- Floor and ballast of a bench shaker; 400 a year.
- Datum: on the top face, midway between the four feet, x right, y back (mm).
- Room: x ±302.5, y −325 to 342, 20 deep.
- M8 screws: feet (±250, ±235), from below; drive (±69.3, −36), (0, −156); motor (−172, 0), (−172, 108).
- M4 screws: rails (±283; −260, 20, 210), (−230 and −20, −305.5); corner (−286, −308.5); pod (70 and 250, −290); supply (−40.5, 247), (130.5, 317); relay (235, 246.25 and 293.75); earths (150, 167, 184, 201; 322).
- M3 board posts: (−235 and −105; 260 and 336).
- A 19 mm drain pipe passes at (130, 172). Spilt liquid must fall through before it reaches the supply and relay (x −47 to 258, behind y = 230), by no opening that admits a finger.
- Unbalance at top speed 28 kg mm. The rest of the machine weighs 43 kg; free movement 0.3 mm at most.

The movement limit sets the mass: 28 / 0.3 is 93 kg in all, so this part must supply about 50 kg. A plate that fills the room with 1.5 mm to spare measures 602 × 664 mm and weighs 3.1 kg per millimetre in steel. It needs over 16 mm, and 19.05 mm plate gives 59 kg. Aluminium would have to be nearly three times as thick, which the 20 mm depth forbids.

The outline is cut from S235 plate, the small holes are drilled and tapped, and the whole is zinc plated. The nine M8 threads run right through, which lets the feet enter from below. The M4 and M3 threads are blind, 10 and 8 mm deep, so they open no path for liquid.

A slot 10 mm wide and 380 mm long at y = 172 catches spills ahead of the supply and relay and is too narrow for a finger. It widens to a 26 mm hole where the drain pipe passes.

The model, in CadQuery:

```python
"""Chassis."""

from math import cos, radians, sin
import cadquery as cq

REAR = 342
NOSE_X = 337.5
NOSE_Y = -360
WALL = 3
PLINTH = 32
FOOT_SCREW = 54.5
CORNER_SCREW = 51.5
CHASSIS_T = 19.05
RAIL_SCREW_YS = (-260, 20, 210)
RAIL_SCREW_XS = (-230, -20)
DRAIN_AT = (130, 172)
DRAIN_PASS = 26
GUTTER = (-110, 270, 10)
POD_X = 160
BRACKET_SCREWS = [(POD_X + dx, -290) for dx in (-90, 90)]
ORBIT_Y = -76
CRANK_CIRCLE = 130
BOLT_CIRCLE = 80
BELT_SPAN = 208
MOTOR_FOOT = (36, 54)
MAIN_AT = (-170, 298)
MAIN = (140, 86)
SUPPLY_AT = (45, 282)
SUPPLY = (159, 97, 30)
RELAY_AT = (235, 270)
CHASSIS_EARTHS = [(150 + 17 * i, 322) for i in range(4)]  # the last takes the inlet's earth alone
SIDES = (-1, 1)


def polar(radius, *angles):
    return [(radius * cos(radians(a)), radius * sin(radians(a))) for a in angles]


def four(x, y):
    return [(i * x, j * y) for i in SIDES for j in SIDES]


BOLTS = polar(BOLT_CIRCLE, 30, 150, 270)
MOTOR_AT, FEET = (-BELT_SPAN, ORBIT_Y + CRANK_CIRCLE), four(250, 235)
MAIN_HOLES = four(MAIN[0] / 2 - 5, MAIN[1] / 2 - 5)
RAIL_SCREWS = [(s * (NOSE_X - FOOT_SCREW), y) for s in SIDES for y in RAIL_SCREW_YS] + [(x, NOSE_Y + FOOT_SCREW) for x in RAIL_SCREW_XS]
UNIT_SCREWS = [(SUPPLY_AT[0] + s * (SUPPLY[0] / 2 + 6), SUPPLY_AT[1] + s * 35) for s in SIDES] + [(RELAY_AT[0], RELAY_AT[1] + s * 23.75) for s in SIDES]
MOTOR_BOLTS = [(MOTOR_AT[0] + MOTOR_FOOT[0], MOTOR_AT[1] + s * MOTOR_FOOT[1]) for s in SIDES]

CHASSIS_TAPS = {  # thread: places
    3: [(MAIN_AT[0] + x, MAIN_AT[1] + y) for x, y in MAIN_HOLES],
    4: [*RAIL_SCREWS, *BRACKET_SCREWS, *UNIT_SCREWS, *CHASSIS_EARTHS, (CORNER_SCREW - NOSE_X, NOSE_Y + CORNER_SCREW)],
    8: [*FEET, *MOTOR_BOLTS, *[(x, ORBIT_Y + y) for x, y in BOLTS]]}
BLIND_TAPS = {3: (2.5, 8), 4: (3.3, 10)}  # thread: core, depth

half, front, back = NOSE_X - PLINTH - WALL - 1.5, NOSE_Y + PLINTH + WALL + 1.5, REAR - 1.5
chassis = (
    cq.Workplane("XY")
    .moveTo(0, (front + back) / 2)
    .rect(2 * half, back - front)
    .extrude(-CHASSIS_T)
    .edges("|Z")
    .fillet(6)
)

# a slot too narrow for a finger drains the drive's floor before the mains parts; the drain pipe passes through it
chassis = (
    chassis.pushPoints([((GUTTER[0] + GUTTER[1]) / 2, DRAIN_AT[1])])
    .slot2D(GUTTER[1] - GUTTER[0], GUTTER[2])
    .cutBlind(-CHASSIS_T)
    .pushPoints([DRAIN_AT])
    .circle(DRAIN_PASS / 2)
    .cutBlind(-CHASSIS_T)
)

chassis = chassis.pushPoints(CHASSIS_TAPS[8]).hole(8)
for d, (core, depth) in BLIND_TAPS.items():
    chassis = chassis.pushPoints(CHASSIS_TAPS[d]).hole(d, depth)
    chassis = chassis.pushPoints(CHASSIS_TAPS[d]).hole(core, depth + 0.75 * d)

result = chassis
```
